- This part is the floor of a chilled water cabinet. It catches condensate, and the coolant spilled when a pipe is undone, and leads it to a drain.
- Datum: cabinet centre, on top of the base; x to the right, y to the rear.
- Free opening: 906 mm in x, 694 mm in y.
- Fixing: M6 threads in the side walls at x ±453, y ±331, 42 mm up.
- 24 pipes pass in grommets for 64 mm holes. At y 120 and 18.4: x from −234 to 274 in steps of 101.6. At y −83.2 and −184.8: x from −274 to 234, same steps.
- Two mains pass in grommets for 120 mm holes at x ±366, y 238.
- Grommet rims stand 32 mm above the floor.
- Drain fitting: 6.8 mm spigot at x 0, y −325.
- Water or water-glycol, always damp. 300 a year.

Standing damp and glycol rule out painted steel, where every cut hole would be a place to rust. The pan is 1.2 mm stainless 304, left bare.

It is a tray of 904.5 × 686 mm with 55 mm sides, so it fits the opening with 0.75 mm of play at left and right, and more in front and behind. It is fitted at a slope of 1.5 degrees, which is 18 mm over its depth, so water runs forward to the 7 mm drain hole.

The four 7.5 mm screw holes are placed for that slope: about 42 mm above the floor at the front and 24 mm at the rear. Their lower edges all lie 38 mm above the front edge, so shallow water cannot leak out there.

Laser cutting suits 26 pipe holes at this volume. The sides are bent up and meet at the corners with a 0.2 mm gap, which is welded shut. The bend reliefs at the foot of each corner must be filled by the same weld, and the front two are at the lowest edge. A water test should check them.

The part in CadQuery (millimetres):

```python
"""Pan, drawn level, with the origin under the middle of its floor.

PAN sets it in the cabinet at its slope. Heights there count from the ground, so the brief's datum lies at DECK_Z.
"""

import cadquery as cq

PANEL_T = 1.2
RELIEF = 0.5  # a corner notch runs this far past its bends
DECK_Z = 70
POST_X = 503
POST_W = 50
INNER_X = POST_X - POST_W
WEB_Y = 331  # the line of holes in a post's inner web
SCREW_HOLE = 7.5
TRAY_PLAY = 0.75  # at left and right, for bends, welds and the paint on the side walls
TRAY_X = INNER_X - TRAY_PLAY
PAN_W = 686
PAN_H = 55
PAN_FALL = 1.5
PAN_SCREW_Z = 112
WELD_GAP = 0.2
PIPE_WAY = 64
MAINS_WAY = 120
DRAIN_Y = -325
DRAIN_D = 7
INCH = 25.4
PITCH, BRANCHES, BRANCH_OFF = 4 * INCH, 6, 20
HEADER_Y = 120  # the rearmost of the four rows of pipes
BRANCH_X = [BRANCH_OFF + (i - (BRANCHES - 1) / 2) * PITCH for i in range(BRANCHES)]  # toward the riser
ROWS = [(1 if i < 2 else -1, HEADER_Y - i * PITCH) for i in range(4)]  # side, y
RISER_X, RISER_Y = 366, 238
BOTH = (1, -1)
PIPE_WAYS = [(side * x, y) for side, y in ROWS for x in BRANCH_X]
MAINS_WAYS = [(side * RISER_X, RISER_Y) for side in BOTH]


def channel(plane, width, depth, t, length):
    """Sheet bent up at both sides, with an inner bend radius of t."""
    half, bend = width / 2, 2 * t
    return (
        cq.Workplane(plane)
        .moveTo(-half, depth)
        .lineTo(-half, bend)
        .tangentArcPoint((bend, -bend))
        .lineTo(half - bend, 0)
        .tangentArcPoint((bend, bend))
        .lineTo(half, depth)
        .lineTo(half - t, depth)
        .lineTo(half - t, bend)
        .tangentArcPoint((-t, -t))
        .lineTo(bend - half, t)
        .tangentArcPoint((-t, t))
        .lineTo(t - half, depth)
        .close()
        .extrude(length / 2, both=True)
    )


def tray(width, height, depth, t):
    """Four flanges folded up from a face on z = 0."""
    notches = 2 * (2 * t + RELIEF)
    return channel("XZ", width, depth, t, height - notches).union(
        channel("YZ", height, depth, t, width - notches)
    )


# it falls to the drain at its front edge
PAN = (
    cq.Location((0, 2 * PANEL_T - PAN_W / 2, DECK_Z))
    * cq.Location((0, 0, 0), (1, 0, 0), PAN_FALL)
    * cq.Location((0, PAN_W / 2 - 2 * PANEL_T, 0))
)

# The flanges meet corner to corner and are welded shut; the beads are not drawn
t = PANEL_T
foot, short = 2 * t + RELIEF, 2 * (t + WELD_GAP)
sides = (
    cq.Workplane("XY", origin=(0, 0, foot))
    .rarray(2 * TRAY_X - t, 1, 2, 1)
    .rect(t, PAN_W - short)
    .extrude(PAN_H - foot)
)
ends = (
    cq.Workplane("XY", origin=(0, 0, foot))
    .rarray(1, PAN_W - t, 1, 2)
    .rect(2 * TRAY_X - short, t)
    .extrude(PAN_H - foot)
)
pan = tray(2 * TRAY_X, PAN_W, PAN_H, t).union(sides).union(ends)

for places, d in ((PIPE_WAYS, PIPE_WAY), (MAINS_WAYS, MAINS_WAY), ([(0, DRAIN_Y)], DRAIN_D)):
    pan = pan.cut(cq.Workplane("XY").pushPoints(places).circle(d / 2).extrude(t))

# The screws stay level while the pan falls
screws = [(PAN.inverse * cq.Location((0, b * WEB_Y, PAN_SCREW_Z))).toTuple()[0][1:] for b in BOTH]
pan = pan.cut(cq.Workplane("YZ").pushPoints(screws).circle(SCREW_HOLE / 2).extrude(INNER_X, both=True))

result = pan
```
